To separate the second part in a feeder queue from the first, a rocker pushes this slide out with 50 N, or up to 160 N on the pin if it jams, by a 6 mm m6 pin, which stands 5 mm out of the slide and 0.5 mm above the centre line of its channel. That channel is anodised, dusty and 18 mm wide, with the rocker passing 6.1 mm above its floor; the track's side is 16.3 mm ahead of the pin when the slide is out and 26.6 mm when it is back, where a wall stands 30.4 mm behind the pin. The finger must reach 8 mm into the track, clear it when back, and enter a 12 mm gap whose upper edge, the part it then holds against 12 N, lies 9 mm above the centre line, though the queue's pitch may run a millimetre short; the yearly need is 25.

The finger works at the upper edge of the channel, because the part it holds rests 9 mm above the centre line. I make it 10 mm high, flush with the slide's top edge, so it enters the 12 mm gap with room below.

Both tip corners are bevelled 1.5 mm over 2.5 mm. If the pitch runs a millimetre short, the top bevel lifts the queue instead of jamming on it.

The tip lies 26.3 mm ahead of the pin: 10 mm into the track when out, about 0.3 mm clear when back. A total length of 52.5 mm keeps 38 mm of full-width body in the channel at full reach and still clears the wall by 4 mm.

O1 tool steel, milled, hardened and ground to 17.9 by 6 mm, stands the dust. The finger's root has a 0.5 mm radius, since a sharp inner corner could crack in the quench.

The part in CadQuery (millimetres):

```python
"""Upper finger slide."""

import cadquery as cq

CHANNEL_W = 18
BEVEL = 0.5
LEAD_IN = 0.3
SLIDE_L = 52.5
SLIDE_T = 6
SLIDE_PLAY = 0.1  # in the channel before anodising; coated and at the limits of all sizes, 0.036 to 0.114 is left
FINGER_H = 10
ROOT_R = 0.5  # a radius against quench cracks in place of a sharp corner
UPPER_TIP, UPPER_FINGER_L = 26.3, 14
UPPER_TIP_BEVEL = (2.5, 1.5)
HEEL_BEVEL = 1.5
PIN_D = 6
PIN_RISE = 0.5  # the upper pin's longer arm makes up for the 0.3 that the stroke loses in all plays
SLIDE_W = CHANNEL_W - SLIDE_PLAY
UPPER_ROOT = (UPPER_TIP - UPPER_FINGER_L, SLIDE_W / 2 - FINGER_H)
UPPER_PIN = (0, PIN_RISE)


def upper_outline():
    """Corners of the upper slide, clockwise from its lower heel."""
    tip, heel, top = UPPER_TIP, UPPER_TIP - SLIDE_L, SLIDE_W / 2
    (step, under), (long, high) = UPPER_ROOT, UPPER_TIP_BEVEL
    return [(heel, -top), (heel, top - HEEL_BEVEL), (heel + HEEL_BEVEL, top), (tip - long, top), (tip, top - high),
            (tip, under + high), (tip - long, under), UPPER_ROOT, (step, -top)]


slide = (
    cq.Workplane("XY")
    .polyline(upper_outline())
    .close()
    .extrude(SLIDE_T)
    .edges(cq.selectors.NearestToPointSelector((*UPPER_ROOT, SLIDE_T / 2)))
    .fillet(ROOT_R)
    .faces("|Z")
    .edges()
    .chamfer(BEVEL)
    .faces(">Z")
    .workplane(origin=(*UPPER_PIN, SLIDE_T))
    .cskHole(PIN_D, PIN_D + 2 * LEAD_IN, 90)
)

result = slide
```
